- Job: rear body of a motor spindle; holds the tool-release pistons, terminals and tube ports. 300 a year.
- Datum: front seam on the spindle axis; z rearward, y up, x right seen from behind.
- Motor housing, 150 mm square: M6 threads at (±43.5, 67) and (±66, −65); water holes, 6 mm, at (±57, 59.5); sealing air, 3 mm, at (51.5, 51.5).
- Bearing shield: collar 137.5 × 3 mm, then 133.95 mm with an O-ring, to z 17.
- Release cylinder: 122 mm flange seated at z 58.5, four M5 screws on a 111 mm circle; 95.92 mm barrel and divider to z 89. Behind it an 80 mm piston runs in this part to z 109.
- Sensors near z 35 must be reachable from +x.
- Service cover, which closes that way in on an O-ring: 42 mm along z × 98 × 4 mm, flush with the +x side, centred at z 35, y 0; four countersunk M4 screws at z 23 and 47, y ±42.
- Six G1/8 tube fittings, three electrical sockets.
- Connector plate, which holds the sockets: 144 × 111 × 5 mm, centred at y −16.5; four M4 screws at (±50, 30) and (±50, −65).
- In the terminal pocket: circuit board on M3 standoffs at (±30, 1) and (±30, −33); M5 earth screws at (−48, 2) and (10, 13); piston sensor, M8 × 1, at (−20, 12), reaching through to the piston.
- Air lance for the cleaning air: 6.96 mm, glued in on the axis from z 109 to 114.
- Cables: four 12 mm ducts, 59.5 mm from the axis at 10, 225, 315 and 335° from +x towards +y, in line with notches in the cylinder's flange.
- Load: air at 6 bar; 5.6 kN pulling off the seam.
- Dusty; bay 170 mm square, 300 mm long.

The part is a manifold, a cylinder and a terminal box in one, so I mill it from a 155 × 155 × 195 mm block of 6061-T6. Anodising gives the piston bore a wearing skin. It also insulates, and the stator's protective earth runs through this part, from one M5 earth screw on the pocket floor to the other. An anodised seat or thread would break that path, so I have both threads, at (−48, 2) and (10, 13), masked for anodising with a 14 mm circle round each. The cable lugs then clamp on bare metal.

The bore steps down from the seam: 138, 134, 96 and 80 mm. Its mouths are sloped for the O-rings. Between the piston floor at z 109 and the terminal pocket at z 130 stands a 21 mm web, deep enough for the 4 mm cross drillings that feed the release air and the cleaning air.

The top is cut down by 33 mm behind z 138. This ledge takes all six fittings, and the drillings run straight forward from it. The terminal pocket, 132 × 76 mm, opens to the rear inside an O-ring groove.

Screw heads seat 128 mm from the seam. The long screws stretch and keep their tension; each carries 5.6/4 = 1.4 kN. A 28 × 64 mm window at z 35 reaches the sensors.

The part in build123d (millimetres):

```python
"""Rear housing, drawn from the seam at z 0.

A name that ends in _AT counts from the front face of the motor housing, 190 mm ahead of the seam.
"""

from collections import namedtuple
from math import cos, radians, sin
from build123d import *

BODY, LENGTH, STEP_AT, LEDGE = 150, 380, 328, 42
HALF = BODY / 2
JOINT_AT = 190  # the body parts at a flush seam, so that it can be bored and filled
DRAIN_AT = 12
BOX, BOX_Y, BOX_AT = (132, 76, 10), -18, 320  # terminal pocket: width, height and corner
PLATE_W, PLATE_H, PLATE_R, PLATE_T = 144, 111, 6, 5  # sunk in the rear face
GASKET_OUT = 4
GASKET_DEPTH = 1.2
PLATE_Y, PLATE_AT = (LEDGE - HALF) / 2, LENGTH - PLATE_T
WINDOW_AT, WINDOW, WINDOW_DEPTH = 225, (28, 64, 6), 13  # reaches drawbar sensor, encoder head and rear balancing screws
HATCH, HATCH_T, HATCH_SEAL_OUT = (42, 98, 6), 4, 3  # length, height and corner of its flush cover
SPIGOT_D = 113
Bearing = namedtuple("Bearing", "bore od width ball balls")
REAR = Bearing(40, 68, 15, 7.1, 19)
SHIELD_AT = 174
SHIELD_RIM = 137.5
SHIELD_COLLAR = 3
SLIDER_LIP = 3
SHIELD_L = SLIDER_LIP + 2 * REAR.width
JACKET_D = 134
PISTON_D = 80
BARREL_D = 96
CYLINDER_AT = 242.5
CYLINDER_FLANGE = 6
SCREW_R = 55.5
DIVIDER_AT = 270
DIVIDER_L = 9
FLOOR_AT = 299
G18 = (9.73, 0.907)
WATER_X = 57
WATER_Y = 59.5
AIR_X = 30
AIR_Y = 64
CLAMP_AT = 259
RELEASE_AT = 306
PURGE_X = 15
PURGE_XY = 51.5
PURGE_AT = 312
VENT_R = 44
ENCODER_TURN = 315
SENSOR_D = 8
HOME_XY = (-20, 12)
DUCT_R = 59.5
DUCT_D = 12
LEAD_TURN = 225
SIGNAL_TURN = 335
BOND_TURN = 10
DUCTS = (LEAD_TURN, BOND_TURN, ENCODER_TURN, SIGNAL_TURN)
BOARD_W = 68
BOARD_H = 42
BOARD_Y = -16
BOARD_HOLES = [(x * (BOARD_W / 2 - 4), y * (BOARD_H / 2 - 4)) for x in (-1, 1) for y in (-1, 1)]
Holes = namedtuple("Holes", "along places d depth counterbore tap pitch tap_depth ream", defaults=[None, 0, 0, 0, False])
COARSE = {2: 0.4, 3: 0.5, 4: 0.7, 5: 0.8, 6: 1, 8: 1.25}
AFT = (0, 0, 1)
FORE = (0, 0, -1)
DOWN = (0, -1, 0)
LEFT = (-1, 0, 0)
RIGHT = (1, 0, 0)


def tapped(along, places, size, length, depth=None, counterbore=None):
    d, pitch = size if isinstance(size, tuple) else (size, COARSE[size])
    return Holes(along, places, round(d - pitch + 0.01, 1), depth or length + 3 * pitch, counterbore, d, pitch, length)


def polar(r, angle, z=0):
    return r * cos(radians(angle)), r * sin(radians(angle)), z


def circle(r, count, z, start=0):
    return [polar(r, start + 360 * k / count, z) for k in range(count)]


def both_sides(x, heights, stations):
    return [(side * x, y, z) for side in (-1, 1) for y in heights for z in stations]


def relief(d, z, width):
    """A ramped groove in a bore, so that O-rings pass a port without touching its edge."""
    return [(d, z - width / 2 - 2), (d + 2, z - width / 2), (d + 2, z + width / 2), (d, z + width / 2 + 2)]


def turned(outside, inside, mode=Mode.ADD):
    """Revolves two rows of corners, each (diameter, z) or (diameter, z, chamfer), front to rear; a negative chamfer is a radius."""
    corners = outside + inside[::-1]
    with BuildSketch(Plane.XZ) as section:
        Polygon(*[(d / 2, z) for d, z, *_ in corners], align=None)
        for d, z, *size in corners:
            if size:
                blunt = chamfer if size[0] > 0 else fillet
                blunt(section.vertices().sort_by_distance((d / 2, z))[0], abs(size[0]))
    revolve(section.sketch, Axis.Z, mode=mode)


def bored(wall):
    turned(wall, [(0, wall[0][1]), (0, wall[-1][1])], Mode.SUBTRACT)


def drill(features):
    for holes in features:
        with Locations(*[Plane(place, z_dir=-Vector(holes.along)) for place in holes.places]):
            Cylinder(holes.d / 2, holes.depth, align=BELOW, mode=Mode.SUBTRACT)
            for d, depth in filter(None, [holes.tap and (holes.tap, holes.tap_depth), holes.counterbore]):
                Cylinder(d / 2, depth, align=BELOW, mode=Mode.SUBTRACT)


def grown(outline, margin):
    width, height, corner = outline
    return width + 2 * margin, height + 2 * margin, corner + margin


def pocket(plane, outline, depth, island=None):
    with BuildSketch(plane) as floor:
        RectangleRounded(*outline)
        if island:
            RectangleRounded(*island, mode=Mode.SUBTRACT)
    extrude(floor.sketch, depth, mode=Mode.SUBTRACT)


ABOVE, BELOW = (Align.CENTER, Align.CENTER, Align.MIN), (Align.CENTER, Align.CENTER, Align.MAX)
TIE_AT, UPPER_TIES, LOWER_TIES = JOINT_AT + 128, (43.5, [67]), (66, [-65])
EARTHS = [(-48, 2, BOX_AT), (10, 13, BOX_AT), polar(56, 45, SHIELD_AT + SHIELD_L)]  # supply; both ends of the stator's bond
LID_SCREWS = (50, [30, -65])
BREATHERS = [(HALF, 1.5 - SPIGOT_D / 2, DRAIN_AT), (HALF, -6, DIVIDER_AT + DIVIDER_L + 0.5)]  # motor and cylinder
STEP_Z, BOX_Z, PLATE_Z, REAR_L = (at - JOINT_AT for at in (STEP_AT, BOX_AT, PLATE_AT, LENGTH))
CLAMP_Z, RELEASE_Z, PURGE_Z, FLOOR_Z = (at - JOINT_AT for at in (CLAMP_AT, RELEASE_AT, PURGE_AT, FLOOR_AT))
CAVITY_L, BARREL_Z = CYLINDER_AT + CYLINDER_FLANGE - JOINT_AT, DIVIDER_AT + DIVIDER_L - JOINT_AT
COLLAR_Z, FLANGE_SEAL_Z = SHIELD_COLLAR + 0.2, CAVITY_L + 1.8
REAR_BORE = [(SHIELD_RIM + 0.5, 0), (SHIELD_RIM + 0.5, COLLAR_Z), (JACKET_D + 1.4, COLLAR_Z), (JACKET_D, COLLAR_Z + 2),
             (JACKET_D, CAVITY_L), (BARREL_D + 6.8, CAVITY_L), (BARREL_D + 6.8, FLANGE_SEAL_Z), (BARREL_D + 1.4, FLANGE_SEAL_Z),
             (BARREL_D, FLANGE_SEAL_Z + 1), *relief(BARREL_D, CLAMP_Z, 4.5), (BARREL_D, BARREL_Z), (PISTON_D + 2, BARREL_Z),
             (PISTON_D, BARREL_Z + 1), (PISTON_D, FLOOR_Z)]
PLATE_SEAT = (PLATE_W + 0.4, PLATE_H + 0.4, PLATE_R)
BOX_RIM = Plane((0, BOX_Y, PLATE_Z))
HATCH_SEAT = Plane((HALF - HATCH_T, 0, WINDOW_AT - JOINT_AT), x_dir=AFT, z_dir=RIGHT)
OPENINGS = [(BOX_RIM, BOX, PLATE_AT - BOX_AT, GASKET_OUT), (HATCH_SEAT, WINDOW, WINDOW_DEPTH, HATCH_SEAL_OUT)]  # each in an O-ring
HATCH_SCREWS = [(x, y) for x in (-12, 12) for y in (-42, 42)]
AIR_PORTS = {"release": (-AIR_X, AIR_Y), "cleaning": (0, AIR_Y), "clamp": (AIR_X, AIR_Y), "sealing": (PURGE_X, PURGE_XY)}
TOP_PLUGS = both_sides(AIR_X, [HALF], [CLAMP_Z]) + [(-AIR_X, HALF, RELEASE_Z)]
VENT = (*BREATHERS[1][:2], BREATHERS[1][2] - JOINT_AT)
REAR_HOLES = [
    tapped(FORE, [(*xy, STEP_Z) for xy in AIR_PORTS.values()] + both_sides(WATER_X, [WATER_Y], [STEP_Z]), G18, 8.5, 10.5),
    tapped(DOWN, TOP_PLUGS, 6, 7.5, 9.5),
    tapped(DOWN, [(0, HALF, RELEASE_Z)], 5, 7.5, 9),
    tapped(LEFT, [(HALF, PURGE_XY, PURGE_Z)], 5, 7.5, 9),
    Holes(AFT, both_sides(WATER_X, [WATER_Y], [0]), 6, STEP_Z),  # water
    Holes(FORE, [(x, AIR_Y, STEP_Z) for x in (-AIR_X, 0)], 3.5, STEP_Z - RELEASE_Z + 3),
    Holes(DOWN, [(x, HALF, RELEASE_Z) for x in (-AIR_X, 0)], 4, HALF + 1),  # release and cleaning air
    Holes(AFT, [(-AIR_X, 12, FLOOR_Z)], 5, 13),
    Holes(AFT, [(0, 0, FLOOR_Z)], 7, 10, ream=True),  # seat of the lance
    Holes(FORE, [(AIR_X, AIR_Y, STEP_Z)], 3.5, STEP_Z - CLAMP_Z + 3),
    Holes(DOWN, both_sides(AIR_X, [HALF], [CLAMP_Z]), 4, 42),  # clamp air and its gauge port
    Holes(FORE, [(PURGE_X, PURGE_XY, STEP_Z)], 6, STEP_Z - PURGE_Z + 3),
    Holes(LEFT, [(HALF, PURGE_XY, PURGE_Z)], 4, HALF - PURGE_X),
    Holes(AFT, [(PURGE_XY, PURGE_XY, 0)], 3, PURGE_Z),  # sealing air
    tapped(LEFT, [VENT], G18, 8, 10),  # the rear stage vents outdoors
    Holes(LEFT, [VENT], 4, HALF - VENT_R + 1),
    tapped(LEFT, [tuple(HATCH_SEAT.from_local_coords(xy)) for xy in HATCH_SCREWS], 4, 9.5),
    Holes(AFT, [polar(DUCT_R, angle) for angle in DUCTS], DUCT_D, BOX_Z + 1),
    *[Holes(FORE, both_sides(*ties, [z]), 6.6, z, (11, JOINT_AT + z - TIE_AT))
      for ties, z in ((UPPER_TIES, STEP_Z), (LOWER_TIES, PLATE_Z))],
    tapped(AFT, circle(SCREW_R, 4, CAVITY_L), 5, 12),
    tapped(FORE, both_sides(*LID_SCREWS, [PLATE_Z]), 4, 9),
    tapped(FORE, [(x, y + BOARD_Y, BOX_Z) for x, y in BOARD_HOLES], 3, 7),
    tapped(FORE, [(x, y, BOX_Z) for x, y, _ in EARTHS[:2]], 5, 11.5),  # masked for anodising, with a 14 mm circle round each
    tapped(FORE, [(*HOME_XY, BOX_Z)], (SENSOR_D, 1), 12, BOX_Z - FLOOR_Z + 1),
]

with BuildPart() as housing:
    Box(BODY, BODY, REAR_L, align=ABOVE)
    with Locations((0, LEDGE + HALF, STEP_Z)):
        Box(BODY, BODY, BODY, align=ABOVE, mode=Mode.SUBTRACT)
    bored(REAR_BORE)
    pocket(Plane((0, PLATE_Y, PLATE_Z)), PLATE_SEAT, PLATE_T)
    pocket(HATCH_SEAT, grown(HATCH, 0.2), HATCH_T)
    for rim, opening, depth, seal in OPENINGS:
        pocket(rim, opening, -depth)
        pocket(rim, grown(opening, seal + 1), -GASKET_DEPTH, grown(opening, seal - 1))
    drill(REAR_HOLES)

result = housing.part
```
